Three AA cells lie across a toy robot's back, and a cover must keep them in through drops and away from children, yet open with a screwdriver. From the waist axis and the floor, with the rear at +y, the back's outer face is at y 36 and the cover's ledge at y 34.4, round a bay of x ±28, z 198 to 242.8; the cells reach y 33.9. Below the bay, slots 6 mm wide at x -18, 0 and 18 lead behind the 1.6 mm outer wall, whose edge is at z 196.65. Above it, M2.5 nuts sit at x ±21, z 248.6, under round seats at y 32.2, each with a recess for an O-ring that must hold an M2.5 x 8 pan-head screw when it is undone. We make 100,000 a year.

The cover is a plate moulded in ABS, 2.4 mm thick because three cells hit it in a drop. Its inner face lies on the ledge at y 34.4, about 0.5 mm clear of the largest cells.

Screws at all four corners would mean two more nuts and a slower battery change. Three hooks, 5.4 mm wide and 1.4 mm thick, go through the slots and catch about 1.8 mm behind the wall. The door tilts in, and two screws close the top. With their outer faces at y 34.4, where the wall's inner face lies, the hooks would have no play, and a moulding error of 0.1 mm would make them bind and the door bow. So the outer face of each hook is 0.15 mm lower, at y 34.25, where it lies behind the wall; that leaves the hook 1.25 mm thick there.

Each screw has an ear that goes down to the round seat at y 32.2. The head bears on 1.4 mm of plastic in a 5.4 mm counterbore and lies about 1 mm below the outer face, out of reach of fingernails. The hole is 2.8 mm, so the undone screw can back out until the O-ring under the ear stops it.

The outer edge slopes 14 degrees. Three shallow grooves mark the face.

CAD program (CadQuery, mm):

```python
"""Battery door. Three hooks below and two sunk screws above, which O-rings keep captive"""

import math
import cadquery as cq

WALL = 1.6  # of all shells
BACK_Y = 36
BAY_X = 28
BAY_Z = (198, 242.8)
DOOR_SCREWS, DOOR_HOOKS = [(x, BACK_Y - 2.4, 248.6) for x in (21, -21)], (-18, 0, 18)
DOOR_THICK, DOOR_EAR, DOOR_SEAT, HOOK_REACH = 2.4, 4, 1.4, 2
HOOK_PLAY = 0.15  # between the hooks and the wall behind which they catch

inner, low, high = BACK_Y - WALL, BAY_Z[0] - 1.2, BAY_Z[1] + 1.2
outer = inner + DOOR_THICK
ear = DOOR_EAR + 0.2

# The plate, narrower towards the outside
door = (
    cq.Workplane("ZX", origin=(0, inner, (low + high) / 2))
    .rect(high - low, 2 * (BAY_X + 1.2))
    .extrude(DOOR_THICK, taper=14)
)

# An ear and a seat for each screw
for x, y, z in DOOR_SCREWS:
    lug = (
        cq.Workplane("ZX", origin=(x, inner, z))
        .moveTo(-15, -ear)
        .lineTo(0.2, -ear)
        .tangentArcPoint((ear, -0.2), relative=False)
        .lineTo(ear, 0.2)
        .tangentArcPoint((0.2, ear), relative=False)
        .lineTo(-15, ear)
        .close()
        .extrude(DOOR_THICK, taper=14)
    )
    radius, length = DOOR_EAR - 0.1, 2.2
    seat = (
        cq.Workplane("XY", origin=(x, y - DOOR_SEAT, z))
        .polyline([(0, 0), (radius, 0), (radius + length * math.tan(math.radians(2)), length), (0, length)])
        .close()
        .revolve(360, (0, 0, 0), (0, 1, 0))
    )
    door = door.union(lug).union(seat)

# Hooks
hooks = (
    cq.Workplane("XY", origin=(0, inner - 1.4, low - HOOK_REACH))
    .pushPoints([(x, 0) for x in DOOR_HOOKS])
    .box(5.4, 1.4, HOOK_REACH + 2.4, centered=(True, False, False))
)
play = (
    cq.Workplane("XY", origin=(0, inner - HOOK_PLAY, low - HOOK_REACH - 1))
    .pushPoints([(x, 0) for x in DOOR_HOOKS])
    .box(6, 1 + HOOK_PLAY, HOOK_REACH + 1, centered=(True, False, False))
)
door = door.union(hooks).cut(play)

# Sunk screw holes
for at in DOOR_SCREWS:
    door = door.cut(
        cq.Workplane("XY", origin=at)
        .polyline([(0, -2), (1.4, -2), (1.4, 0), (2.7, 0), (2.8, 4), (0, 4)])
        .close()
        .revolve(360, (0, 0, 0), (0, 1, 0))
    )

# Grip grooves
for z in (234, 236.4, 238.8):
    door = door.cut(
        cq.Workplane("XY", origin=(0, outer - 0.3, z)).box(24, 1.3, 1, centered=(True, False, False))
    )

result = door
```
